Fourteen magnets turn round the stator of a drone's motor. They need a ring behind them that holds them and carries their flux from pole to pole. Heights run from the arm's underside toward the propeller.

Interfaces:
- Magnets 14 mm long and 7.7 mm wide at mid-thickness, from 9 to 23 mm, bonded in. Their backs lie at a radius of 22.67 mm. The air gap's field is about 1.0 T.
- An aluminium end piece presses in from the propeller's side with a spigot 45.45 mm across. It reaches from 20 to 25 mm, where its rim stops the ring. From 20 to 23 mm it has fourteen slots 8 mm wide for the magnets' ends, and the teeth between them space the magnets.
- Phase leads pass between ring and arm. Leave the first 7 mm free.

Duty: 8,500 rpm, outdoors in dry weather. The ring must not saturate, and its mass should stay low. 800 a year.

Flux sets the wall. A pole sends 1.0 T × 7.7 × 14 mm = 108 µWb into the ring, and half goes each way. A wall 1.8 thick and 17 high has 30.6 mm², so it carries about 1.76 T. Mild steel saturates at roughly 2 T. At 1.5 the wall would have to carry 2.1 T, so I don't go thinner.

The ring is turned from S235 tube, which wastes little steel, and is coated against rust. The bore is 45.4: it leaves 0.03 of glue behind each magnet and grips the 45.45 spigot with 0.05 of interference. The outside is then 49.

It runs from 8 to 25. That covers the magnets at both ends, meets the end piece's rim, and stays clear of the leads. A 0.3 chamfer inside the upper end guides the spigot in. The bore is plain, which keeps it to simple turning.

The part in build123d (millimetres):

```python
"""Flux ring."""

from build123d import *

CAN_D, CAN_Z, CAN_H = 49, 8, 17
CAN_BORE = 45.4  # leaves a wall that carries the magnets' flux without saturating
EDGE = 0.3


def half_section(points):
    """The outline (radius, height) of a turned piece."""
    return Face(Wire.make_polygon([(r, 0, z) for r, z in points]))


out, bore, end = CAN_D / 2, CAN_BORE / 2, CAN_Z + CAN_H
with BuildPart() as ring:
    revolve(half_section([(bore, CAN_Z), (out, CAN_Z), (out, end - EDGE), (out - EDGE, end), (bore + EDGE, end), (bore, end - EDGE)]), Axis.Z)

result = ring.part
```
